This piece takes 350 W from a processor's lid into coolant, 25% propylene glycol at 1 l/min. We need 2,000 a year.

Datum: centre of its contact face, z up.
- Lid: 47 x 68 mm, centred, pressing from below.
- Cover: 41 x 68 mm outside. Its rim sits at z = 3.5; its room is 34.6 x 62 mm with 3 mm corners, and its roof is at z = 6. It must be joined leak-tight, and its roof is too thin to span the room's width unaided.
- Coolant comes and goes through the roof at (-8, 25) and (8, -25), by 6 mm bores in sockets 10 mm across and 8 mm lengthwise.
- Clamping frame: presses on the rim outside the cover with 1,200 N, from a pocket 57.4 x 74.4 mm with 10.2 mm corners. Four M3 screws enter from above at ±25, ±24.

Pressure is 6 bar, with a 15 bar proof test. The fins or channels may warm by 15 K over the coolant at most.

Copper, because heat has to spread from the lid and then run up thin fins. I skive 57 fins, 0.2 mm thick at 0.6 mm pitch; milling 0.4 mm gaps 2 mm deep would take a very slender cutter. They offer 57 × 2 × 42 × 2 = 9,576 mm², nearly seven times the floor they stand on, and warm about 9 K over the coolant.

The fins are 42 mm long, so they end at y = ±21, where the sockets begin, and leave a 10 mm header at each end. Their tips reach z = 6 and are brazed to the roof. That ties it against pressure and stops coolant from bypassing the fins.

A pilot 0.5 mm high locates the cover with 0.04 mm of braze gap a side. The 57 x 74 mm flange, 3.5 mm thick, overlaps the lid by 5 and 3 mm and fills the frame's pocket with 0.2 mm of play. The screw holes start where the lid ends, 23.5 mm from the centre line. They are tapped after the furnace; nickel plating comes last.

The part in FreeCAD (millimetres):

```python
"""Base."""

import FreeCAD as App
import Part
from FreeCAD import Vector

PLATE_W, PLATE_L, PLATE_R, FLANGE_T, PILOT_H, BRAZE_GAP = 57, 74, 10, 3.5, 0.5, 0.04
FIN_T, FIN_PITCH, FIN_H, FIN_L, FINS, ROOT_Z = 0.2, 0.6, 2, 42, 57, FLANGE_T + PILOT_H
ROOM_W = (FINS + 1) * FIN_PITCH - FIN_T
ROOM_L = 62
ROOM_R = 3
SCREW_X, SCREW_Y = 25, 24
SCREWS = [(i * SCREW_X, j * SCREW_Y) for i in (1, -1) for j in (1, -1)]
SCREW_D = 3


def rounded_block(width, length, height, radius):
    block = Part.makeBox(width, length, height, Vector(-width / 2, -length / 2, 0))
    uprights = [e for e in block.Edges if e.BoundBox.ZLength > height / 2]
    return block.makeFillet(radius, uprights)


pilot = rounded_block(ROOM_W - 2 * BRAZE_GAP, ROOM_L - 2 * BRAZE_GAP, ROOT_Z, ROOM_R - BRAZE_GAP)
fins = [
    Part.makeBox(
        FIN_T, FIN_L, FIN_H,
        Vector((i - (FINS - 1) / 2) * FIN_PITCH - FIN_T / 2, -FIN_L / 2, ROOT_Z),
    )
    for i in range(FINS)
]
holes = [Part.makeCylinder(SCREW_D / 2, FLANGE_T + 2, Vector(x, y, -1)) for x, y in SCREWS]

base = rounded_block(PLATE_W, PLATE_L, FLANGE_T, PLATE_R)
base = base.cut(holes)
base = base.fuse(pilot).removeSplitter()
base = base.multiFuse(fins).removeSplitter()

result = base
Part.show(result)
```
